The forearm of a rover's arm rolls by a small planetary gearbox. This is its fixed outer gear.

- Three plastic planets, each with 27 teeth of module 1.25 and 20 degrees, 15.5 mm wide, run inside it. Their centres lie on a 56.25 mm circle.
- It sits in a round metal chamber, 106.4 mm across and 20 mm deep.
- Six M4 screws cross the chamber lengthwise on a 101.5 mm circle. They clamp the chamber's two halves, and this clamp must not pass through the gear.
- The gear must not turn. It holds back 18 N m, and 28 N m at peaks.
- Planets and chamber may be slightly out of centre with each other.
- The gearbox is greased and shut.
- One a year.

The planets' centres and size give a pitch circle of 56.25 + 33.75 = 90 mm, so 72 internal teeth. Cutting them needs a gear shaper. For one piece, printing in PA12 gives teeth and outside shape in one go, and I make the tooth spaces 0.35 mm wider to allow for the printed surface.

The ring floats. It is 105.8 mm across and 19.4 mm long, so it has 0.3 mm of room all round and at each end. The planets can centre it, and the chamber's halves clamp on metal only.

Six notches in the rim, 4.6 mm wide, pass the screws with the same 0.3 mm and take the torque on them. At the peak that is 28 / 0.051 / 6 = 92 N a screw if all bear. The weak spot is the wall between notch and tooth root, about 1.9 mm.

CAD program (build123d, mm):

```python
"""Ring gear. Unclamped, and free to centre on the planets; its notches take the torque on the chamber's six screws."""

import math
from build123d import *

LEAD_IN = 0.5
ROLL_D = 110
ROLL_CIRCLE = 101.5
RING_L = 24
SKIRT_BORE = 106.4
SKIRT_SPIGOT = 4
RING_FLOAT = 0.3
ROLL_MODULE = 1.25
SUN_TEETH = 18
PLANET_TEETH = 27
RING_TEETH = SUN_TEETH + 2 * PLANET_TEETH
LOW = (Align.CENTER, Align.CENTER, Align.MIN)


def polar(r, degrees):
    return r * math.cos(math.radians(degrees)), r * math.sin(math.radians(degrees))


def gear_outline(module, teeth, backlash, shift=0, tip=1, root=1.25):
    """Involute teeth of 20 degrees, the first on +x."""
    pressure, pitch_r = math.radians(20), module * teeth / 2
    base_r, tip_r, root_r = pitch_r * math.cos(pressure), pitch_r + module * (tip + shift), pitch_r - module * (root - shift)
    foot_r = max(base_r, root_r)

    def half(r):
        roll = math.acos(base_r / max(r, base_r))
        thick = (math.pi / 2 + 2 * shift * math.tan(pressure)) / teeth - backlash / (2 * pitch_r)
        return math.degrees(thick + math.tan(pressure) - pressure - math.tan(roll) + roll)

    flank, edges = (foot_r, (foot_r + tip_r) / 2, tip_r), []
    for k in range(teeth):
        middle = 360 * k / teeth
        for side in (-1, 1):
            edges.append(Edge.make_three_point_arc(*[polar(r, middle + side * half(r)) for r in flank]))
            if foot_r > root_r:
                edges.append(Edge.make_line(*[polar(r, middle + side * half(foot_r)) for r in (root_r, foot_r)]))
        edges.append(Edge.make_three_point_arc(*[polar(tip_r, middle + side * half(tip_r)) for side in (-1, 0, 1)]))
        edges.append(Edge.make_line(polar(root_r, middle + half(foot_r)), polar(root_r, middle + 360 / teeth - half(foot_r))))
    face = Face(Wire(edges))
    return Sketch([face if face.normal_at().Z > 0 else -face])


length = RING_L - SKIRT_SPIGOT - 2 * RING_FLOAT
with BuildPart() as ring:
    Cylinder(SKIRT_BORE / 2 - RING_FLOAT, length, align=LOW)
    chamfer(ring.edges().filter_by(GeomType.CIRCLE), LEAD_IN)
    extrude(gear_outline(ROLL_MODULE, RING_TEETH, -0.35, tip=1.25, root=0.8), length, mode=Mode.SUBTRACT)
    with BuildSketch():
        with PolarLocations(ROLL_D / 2, 6):
            SlotCenterToCenter(ROLL_D - ROLL_CIRCLE, 4 + 2 * RING_FLOAT)
    extrude(amount=length, mode=Mode.SUBTRACT)

result = ring.part
```
